Needed: 300 a year of the left-hand door, seen from the front, of a table-top card theatre. Shut, it covers the picture; swung out to about 140°, it keeps the narrow body from tipping forward.

Datum: middle of the body's foot, on the table; x to the right, y up, in mm.

- Hinges on the edge at x = −202.5, y = 50 and 200: leaves 25 × 0.8, reaching 8.4 in, with two 2 × 8 screws each, 4.4 in and 16 apart.
- The opposite door starts at x = 1.5.
- The flap above ends on an arc of radius 314 centred at (0, 499).
- Leave gaps of 2 to 4. Swing clear of the table, by no more than 1.
- Latch plates 9.6 apart grip the inner upper corner, with 0.3 to 0.8 of play. A tug presses it forward at y = 131 and back at y = 178, with 99 N each.

As a prop, the door should reach far forward, so it takes the full width available: 201 mm, from the hinged edge to x = −1.5. At 140° its tip stands 129 mm in front of the body. The lower edge hangs 0.8 mm above the table. It swings without scraping, and the body leans only 0.8/129, or 0.4°, before the tip carries it.

The upper edge is an arc of radius 317 mm on the flap's centre, which keeps a 3 mm gap.

Plywood 9 mm thick gives the latch plates 0.6 mm of play and covers the hinge screws' points by about 1 mm. The tug makes a couple of 99 × 47 N mm, which the hinges, 150 mm apart, take with 31 N each.

The door is routed from stained birch sheet: hinge recesses from the back, then outline and a 4 mm bevel from the front.

The model, in OpenSCAD:

```openscad
// Left door.

$fn = 96;

WIDTH = 405;
HEIGHT = 315;
PLY = 9;  // frames, leaves and inner latch plate
FLAP_END = 56;  // depth of the flap at its ends
FLAP_MIDDLE = 130;  // depth of the flap in the middle
GAP = 3;
LEAF_BEVEL = 4;
DOOR_LIFT = 0.8;  // the doors swing clear of the table, and the open stage leans on their tips
HINGE_T = 0.8;  // leaf thickness
HINGE_K = 3.2;  // knuckle diameter
HINGE_HX = [6, 6];  // each hole of a leaf: from the pin's axis
HINGE_HY = [-8, 8];  // each hole of a leaf: along the pin, from the middle
SIDE_HINGE_Y = [50, 200];
// recess in leaf and frame alike
RECESS_L = 26;
RECESS_W = 9.5;
RECESS_R = 2;
RECESS_DEPTH = HINGE_T;  // the hinge lies flush, which leaves the most wood for its screws
PILOT_D = 1.4;
PILOT_DEPTH = 6;
LEFT_HINGES = [for (y = SIDE_HINGE_Y) [-WIDTH / 2, y]];
PILOTS = [for (i = [0 : len(HINGE_HX) - 1]) [HINGE_HX[i] - HINGE_K / 2, -HINGE_HY[i]]];
EPS = 0.01;

function arc_radius(chord, rise) = (chord^2 / 4 + rise^2) / (2 * rise);

FLAP_R = arc_radius(WIDTH, FLAP_MIDDLE - FLAP_END);
FLAP_CENTRE = [0, HEIGHT - FLAP_MIDDLE + FLAP_R];

// Recesses in the underside, and pilot holes that run on up from their floor.
module hinge_seats(hinges) {
    for (hinge = hinges)
        translate(hinge) {
            translate([0, 0, -EPS])
                linear_extrude(RECESS_DEPTH + EPS)
                    offset(r = RECESS_R)
                        offset(delta = -RECESS_R)
                            square([2 * RECESS_W, RECESS_L], center = true);
            for (pilot = PILOTS)
                translate([pilot[0], pilot[1], RECESS_DEPTH - EPS])
                    cylinder(d = PILOT_D, h = PILOT_DEPTH + EPS);
        }
}

// Clearance for the flap, widening at the top to bevel the leaf.
module flap() {
    r = FLAP_R + GAP;
    translate(FLAP_CENTRE)
        rotate_extrude($fn = 720)
            polygon([
                [0, -EPS],
                [r, -EPS],
                [r, PLY - LEAF_BEVEL],
                [r + LEAF_BEVEL + EPS, PLY + EPS],
                [0, PLY + EPS]
            ]);
}

// Rectangular board with its top edges bevelled.
module board() {
    w = (WIDTH - GAP) / 2;
    translate([-WIDTH / 2, DOOR_LIFT, 0])
        hull() {
            cube([w, HEIGHT, PLY - LEAF_BEVEL]);
            translate([LEAF_BEVEL, LEAF_BEVEL, 0])
                cube([w - 2 * LEAF_BEVEL, HEIGHT - 2 * LEAF_BEVEL, PLY]);
        }
}

module leaf() {
    difference() {
        board();
        flap();
        hinge_seats(LEFT_HINGES);
    }
}

leaf();
```
